- Holds the bearings of a small bevel pinion where a robot's wrist fork joins its arm tube.
- Datum: floor of the fork's recess, counting toward the tube.
- Fork: recess 84 mm in diameter from 0 to 3 mm, with two M4 threads 68 mm apart in its floor.
- Tube: counterbore of 84 mm from 3 to 11 mm, then an 82 mm bore. Fork and tube must be concentric.
- Bearings: two, 20 × 32 × 7, at 0 to 7 and 10 to 17 mm.
- A 48 mm clamping sleeve turns just behind 17 mm.
- Load: 140 N at the pinion's teeth, 20 mm ahead of the front bearing's middle, and 100 N from a second pinion that runs inside the first, 28 mm ahead; up to 750 rpm.
- Grease on the fork side.
- 1,200 a year.

One part has to line up three others: fork, tube and pinion. I turn it from 6061-T6, since the loads are small and it sits far out on the arm.

The flange is 83.96 mm across and 9 mm thick. Its first 3 mm fill the fork's recess and the other 6 mm enter the tube, so the same rim centres both. It stops 2 mm short of the tube's step and cannot hold the joint open.

A 42 mm hub carries on to 17 mm, with 5 mm of wall round the bearings. The seats are bored to 32 mm from both sides, and leave a 3 mm rib with a 28 mm bore against which both outer rings stand. With bearing middles 10 mm apart, the front one sees up to 140 × 30 / 10 + 100 × 38 / 10 = 800 N, about a third of what it bears at rest.

Two 4.5 mm holes take the M4 screws. They only clamp; the rim locates.

CAD program (CadQuery, mm):

```python
"""Pinion carrier."""

import cadquery as cq

SLIP = 0.04
LEAD_IN = 0.5
CLEARANCE = {3: 3.4, 4: 4.5, 5: 5.5, 6: 6.6, 8: 9, 10: 11}

TUBE_PILOT = 84

# flange and hub, bored from both sides down to a central rib
body = (
    cq.Workplane("XY")
    .circle((TUBE_PILOT - SLIP) / 2)
    .extrude(9)
    .union(cq.Workplane("XY").circle(42 / 2).extrude(17))
    .cut(cq.Workplane("XY").circle(32 / 2).extrude(7))
    .cut(cq.Workplane("XY").circle(28 / 2).extrude(17))
    .cut(cq.Workplane("XY").workplane(offset=10).circle(32 / 2).extrude(7))
)

# Every outer corner is broken; the inner corners (radius, z) stay sharp
INNER_CORNERS = [(21, 9), (16, 10), (16, 7)]
body = (
    body.edges("%CIRCLE")
    .filter(lambda e: (round(e.radius()), round(e.Center().z)) not in INNER_CORNERS)
    .chamfer(LEAD_IN)
)

# fork screws
screws = (
    cq.Workplane("XY")
    .polarArray(68 / 2, 0, 360, 2)
    .circle(CLEARANCE[4] / 2)
    .extrude(9)
)

result = body.cut(screws)
```
